We need a cover that clamps the outer rings of a screw's bearing pair, carries a shaft seal and centres the motor bracket. Take x = 0 at the rings' outer face, positive towards the motor.

The rings are 26 mm outside and 22 mm inside, and the pair may be up to 0.5 mm under its width. The housing's 26 mm bore ends at x = 2.5 in a recess of 40.5 mm diameter, which opens at x = 5. Its floor has four M3 threads on a 33 mm circle. The seal is 14 × 21 × 3 mm and runs on a 14 mm collar that reaches to x = 8, where a 19 mm locknut starts. The bracket has a 40 mm bore and seats at x = 5.

Thrust on the cover is 2,730 N towards the motor. Some dust about. Quantity: 3,000 a year.

Clamping comes first. The spigot is 3.1 mm long, which leaves 0.6 mm under the flange, so it still presses a pair that is 0.5 mm narrow. It bears on the rings over about 109 mm², or 25 MPa at full thrust. Each of the four M3 screws takes 683 N.

The spigot is 25.96 mm in diameter and centres the cover. The 40 mm rim is free in the recess and stands 2.1 mm proud of the housing as the bracket's pilot. Spigot, rim and seal seat therefore have to be concentric, and I turn all three in one chucking from free-cutting steel bar.

The 21 mm seal seat is open from the bearing side and ends at a 1 mm lip. The lip's 15 mm bore clears the collar by 0.5 mm all round. The cover ends at x = 7.1, 0.9 mm short of the locknut. It is blackened against rust.

The part in CadQuery (millimetres):

```python
"""Bearing cover. Clamps the outer rings of the pair and holds the outer lip seal.

The part's z is the brief's x: z = 0 at the rings' outer face, positive towards the motor.
"""

import math
import cadquery as cq

CLEARANCE_D = {2.5: 2.9, 3: 3.4, 4: 4.5, 5: 5.5}
EDGE = 0.5
RAIL_L = 240
DRIVE_T = 27
BEARING_D = 26
BEARING_W = 8
SHOULDER_X = 6
LIP_SEAL_D = 21
COVER_D, COVER_T, COVER_LIP_T, COVER_BORE = 40, 4, 1, 15  # its rim is the motor bracket's pilot
COVER_GAP = 0.6  # under the flange, so that the spigot still clamps a pair that is 0.5 under width
COVER_PCD = 33
COVER_SCREW_M = 3
COVER_RECESS_H = 2.5
SLIP = 0.04  # play of the spigot in the housing's bore, on the diameter
RAIL_END = RAIL_L / 2
PAIR_X = RAIL_END + SHOULDER_X
COLLAR_X = PAIR_X + 2 * BEARING_W
SPIGOT_L = RAIL_END + DRIVE_T - COVER_RECESS_H + COVER_GAP - COLLAR_X
COVER_L = SPIGOT_L + COVER_T
SIDES = (1, -1)
COVER_SCREWS = [(s * COVER_PCD / math.sqrt(8), e * COVER_PCD / math.sqrt(8)) for s in SIDES for e in SIDES]

spigot, rim, lip = (BEARING_D - SLIP) / 2, COVER_D / 2, LIP_SEAL_D / 2
cover = (
    cq.Workplane("XZ")
    .polyline([(lip + EDGE, 0), (spigot - EDGE, 0), (spigot, EDGE), (spigot, SPIGOT_L), (rim, SPIGOT_L), (rim, COVER_L - EDGE),
               (rim - EDGE, COVER_L), (COVER_BORE / 2, COVER_L), (COVER_BORE / 2, COVER_L - COVER_LIP_T),
               (lip, COVER_L - COVER_LIP_T), (lip, EDGE)])
    .close()
    .revolve(360, (0, 0), (0, 1))
    .faces(">Z")
    .workplane(origin=(0, 0, COVER_L))
    .pushPoints(COVER_SCREWS)
    .hole(CLEARANCE_D[COVER_SCREW_M])
)

result = cover
```
